Design the cover through which a patrol robot's loudspeaker sounds. It fills a round 130 mm hole in the body's 5 mm wall and has to look like part of the painted skin.

Datum: the skin's outer face at the hole's centre. The skin is nearly straight up and down, but falls back 8.5 mm at the hole's front and rear edges. A seam between two shells runs upright through the centre. The piece stays with the front shell, and the rear shell slides off it horizontally.

The speaker is 102 mm square and weighs 270 g. Its mounting face lies 23 mm behind the datum, its screws stand on an 81.5 mm square, and its cone opening is 84 mm. Sound must not leak round the cone into the body. Fingers must stay out. Each robot has one on either side, so 240 a year.

A curved, painted face with many holes and built-in screw posts suits an ABS injection moulding, pulled straight outward. The face is 3 mm thick and follows the skin. A 3 mm flange laps 10 mm behind the wall; only its front half is glued, so the rear shell can slide away.

Fifty-five holes of 5 mm at 11 mm pitch lie inside the collar's 92 mm circle. They keep fingers out but leave only about 16 % of it open, so loudness has to be tested. A collar, 92 mm inside, runs from the face to the speaker and keeps the sound out of the body.

Four 6.5 mm posts take thread-forming screws. Their holes are 17 mm deep, much deeper than the screws need, so that less plastic sits behind the visible face and sinks as it cools. Posts and collar have 0.6° of draft.

Walls that meet the painted face from behind leave sinks in it if they are thicker than the usual limit of 1.8 mm (60 % of the face). With a 2.25 mm collar, 8 mm posts and 1.2° of draft, the collar and the posts' walls would be about 3.1 mm thick there, and the posts would run into a 3 mm rim. So the collar is 1.2 mm thick at the speaker and 1.6 mm at the face, and the rim is 2.1 mm thick and clears the posts by 1.3 mm. The rim and the posts' walls, which are 2.2 mm thick at the face, are still over the limit, so the faint sinks over them must be filled before painting.

CAD program (CadQuery, mm):

```python
"""Speaker grille, drawn where it sits on the robot's +x side: x and y start at the robot's upright axis, z at the floor; +x points out of the skin and -y ahead.
The brief's datum lies at (297, 0, 465). The bullet is the robot's body without the swellings over its wheels."""

import math
import cadquery as cq

FAIRING = [(40, 292, 158, 205), (270, 295, 143, 197), (465, 297, 115, 172), (565, 296, 91, 146), (640, 291, 68, 115), (720, 272, 40, 50)]  # height, outer face, half axes
WALL = 5  # formed ABS
GAP = 0.4  # round a fitting in its window
BOND = 0.15  # glue line
FLANGE, LAP = 3, 10  # bonding flange of a fitting: thickness and width
BEHIND = WALL + BOND  # depth of whatever is bonded behind the wall
DRAFT = 0.6  # of the moulded fittings
ROOT_R = FLANGE / 4
REACH = 400  # further out than any face of the skin
SPEAKER_SPAN = (282, 298)
SPEAKER_Z, SPEAKER_D = 465, 130
SPEAKER_SEAT, SPEAKER_PITCH = 274, 81.5
GRILLE_HOLE, GRILLE_PITCH = 5, 11
GRILLE_RIM = 2  # thinner than the face, so that it clears the posts
PILOT = {2.9: 2.3, 3.5: 2.8}  # holes for thread-forming screws


def grid(along, across, at=(0, 0)):
    """The corners of a rectangle."""
    return [(at[0] + i * along / 2, at[1] + k * across / 2) for i in (-1, 1) for k in (-1, 1)]


def polar(radius, degrees):
    return (radius * math.cos(math.radians(degrees)), radius * math.sin(math.radians(degrees)))


def oval(z, across, along, middle=0):
    """A level oval section, by its half axes."""
    points = [cq.Vector(middle - across * x, along * y, z) for x, y in (polar(1, 7.5 + 15 * k) for k in range(24))]
    return cq.Wire.assembleEdges([cq.Edge.makeSpline(points, periodic=True, parameters=[float(k) for k in range(25)])])


def fairing(inset=0):
    """The swelling over the wheel on the +x side."""
    return cq.Workplane(obj=cq.Solid.makeLoft([oval(z, across - inset, along - inset, outer - across) for z, outer, across, along in FAIRING]))


def tapered(radius, start, end, at=(0, SPEAKER_Z), draft=DRAFT):
    """A disc carried from one distance off the middle of the body to another; it narrows by the draft."""
    length = abs(end - start)
    return cq.Workplane(
        obj=cq.Solid.makeCone(
            radius,
            radius - length * math.tan(math.radians(draft)),
            length,
            cq.Vector(start, *at),
            cq.Vector(1 if end > start else -1, 0, 0),
        )
    )


def roots(part):
    """The edges round whatever rises from the middle of a face."""
    return [edge for face in part.faces().vals() for loop in face.innerWires() for edge in loop.Edges()]


def boss(d, length, at=(0, SPEAKER_Z)):
    """A moulded post, from its end at the speaker into the wall that carries it."""
    return tapered(d / 2, SPEAKER_SEAT, SPEAKER_SEAT + length, at, -DRAFT)


def grille_core(room):
    """A hollow behind the grille's face, with round corners at its floor"""
    return room.faces("%BSPLINE").edges().fillet(ROOT_R)


cone = SPEAKER_D / 2 - 19
root, crown = SPEAKER_SPAN
screws = grid(SPEAKER_PITCH, SPEAKER_PITCH, (0, SPEAKER_Z))

# the face in its window, and the flange behind the wall
plug = tapered(SPEAKER_D / 2 - GAP, root, crown + 1).intersect(fairing())
flange = tapered(SPEAKER_D / 2 + LAP, crown, root - 30).intersect(fairing(BEHIND))
grille = plug.union(flange)
grille = grille.newObject(roots(grille)).fillet(ROOT_R)
grille = grille.cut(fairing(BEHIND + FLANGE))
grille = grille.cut(grille_core(tapered(SPEAKER_D / 2 - GAP - GRILLE_RIM, SPEAKER_SEAT - WALL, crown).intersect(fairing(FLANGE))))

collar = boss(2 * cone + 2.4, 30)  # 1.2 thick at the speaker, 1.6 at the face: thicker walls leave sinks
grille = grille.union(collar.intersect(fairing(FLANGE / 2)))
grille = grille.cut(grille_core(tapered(cone, SPEAKER_SEAT, crown).intersect(fairing(FLANGE))))  # room for the cone

for place in screws:
    grille = grille.union(boss(6.5, 30, place).intersect(fairing(FLANGE / 2)))

spots = [(GRILLE_PITCH * (i + k / 2), GRILLE_PITCH * k * math.sqrt(3) / 2) for i in range(-6, 7) for k in range(-5, 6)]
holes = (
    cq.Workplane("YZ", origin=(0, 0, SPEAKER_Z))
    .pushPoints([(y, z) for y, z in spots if math.hypot(y, z) < cone - GRILLE_HOLE / 2 - 1])
    .circle(GRILLE_HOLE / 2)
    .extrude(REACH)
)
grille = grille.cut(holes)

for place in screws:
    grille = grille.cut(tapered(PILOT[3.5] / 2 + 0.05, SPEAKER_SEAT, SPEAKER_SEAT + 17, place))

result = grille
```
